2,400 a year: the sliding bearing of a small screw drive. A slider, moved by a ball screw, runs up and down a hardened, ground 4 mm guide. Your part sits in the slider and runs on the guide.

The slider is 7 mm high and has a 5 mm H7 hole right through. Measured from its top face:
- At the top of the travel a fixed plate passes only about 0.3 mm above.
- At the bottom of the travel a block lies 1.7 mm below the slider. Round the guide the block has a pocket 5.1 mm in diameter and 3.6 mm deep.

The push rod pulls 5.5 mm to one side of the screw, with 352 N at most. Assume that the guide takes the whole tilting moment. Speeds reach about 25 mm/s. The drive is greased once, at assembly, and works indoors.

Tilt decides this part. The moment is 352 x 5.5 = 1,940 N mm. A bush as short as the slider would see an edge pressure of 6 x 1,940 / (4 x 7²) = 59 MPa. At 12 mm long it sees 20 MPa, which greased phosphor bronze can take at this speed.

The extra 5 mm can only go downward. Below the slider there are 1.7 + 3.6 = 5.3 mm before the pocket's floor, so the end clears it by 0.3 mm. The top stays flush.

The bush is turned and reamed in one chucking. Its upper 7 mm measure 5.02 mm for a press fit. The rest is 4.8 mm, which leads the bush into the slider's hole and clears the 5.1 mm pocket. The bore is 4.03 mm before pressing.

The part in CadQuery (millimetres):

```python
"""Guide bush."""

import cadquery as cq

RUNNING = 0.03
PRESS = 0.02
SLIDER_H = 7
GUIDE_D = 4
GUIDE_BUSH_D = 5
GUIDE_BUSH_L = 12


def turned(*profile):
    """A round body about z from its half section (diameter, z)."""
    return (
        cq.Workplane("XZ")
        .polyline([(d / 2, z) for d, z in profile])
        .close()
        .revolve(360, (0, 0), (0, 1))
    )


def make_guide_bush():
    """Longer than the slider, against cocking; its thinner end leads it in, and dips into the block.
    Drawn upside down: z runs downward from the slider's top face."""
    bore, seat, skirt = GUIDE_D + RUNNING, GUIDE_BUSH_D + PRESS, GUIDE_BUSH_D - 0.2
    return turned((bore, 0), (seat, 0), (seat, SLIDER_H), (skirt, SLIDER_H + 0.3), (skirt, GUIDE_BUSH_L), (bore, GUIDE_BUSH_L))


result = make_guide_bush()
```
